A spraying drone lands on two level runners. Measure along the runner from its middle.

- Two leg fittings, each 26 mm long with an 18.2 mm bore, are centred at ±92 mm. Each holds the runner with an M4 set screw from below.
- Three soft sleeves, 110 mm long, are pushed on: one in the middle, the others centred at ±194 mm. They alone touch the ground.
- A rubber cap closes each end and takes 12 mm of the runner. Leave about 1 mm between cap and sleeve.
- The fittings and sleeves slide on from the ends.
- Worst load: 400 N upward at one outer sleeve, when the drone touches down on one corner.
- Mud, stubble and spray drift. 400 a year.

Everything slides on from the ends, so the runner is a plain round tube of 18 mm with no holes or shoulders. The set screws hold it by pressure.

In a corner landing the drone is tilted, and the outer sleeve meets the ground with its outer end, 144 mm beyond the edge of the leg fitting. This bends the tube with up to 400 × 0.144 = 58 N·m. A 1 mm wall would give a section modulus of 215 mm³ and a stress of 268 MPa. 6061-T6 yields at about 240 MPa, so such a tube would be too weak and could stay bent. The wall is therefore 1.5 mm, which gives 296 mm³ and 194 MPa. The extra metal lies inside, so the outside keeps the 18 mm that fittings, sleeves and caps need.

Length follows from what it carries. The outer sleeve ends at 249 mm; with a 1 mm gap and 12 mm inside the cap, half the runner is 262 mm and the whole is 524 mm.

It is sawn to length and then anodised, 20 µm thick. Bare 6061-T6 stands the weather well, but spray drift can carry copper salts, which pit it, above all under wet sleeves. The coat adds about 0.02 mm to the diameter, and the tube still slides through the 18.2 mm bores. Rinse the runners after spraying.

The part in CadQuery (millimetres):

```python
"""Skid, along x from one end at x = 0; the runner's middle is at x = 262. Anodised 20 µm after sawing."""

import cadquery as cq

SKID_D, SKID_WALL, SKID_L = 18, 1.5, 524

result = (
    cq.Workplane("YZ")
    .circle(SKID_D / 2)
    .circle(SKID_D / 2 - SKID_WALL)
    .extrude(SKID_L)
)
```
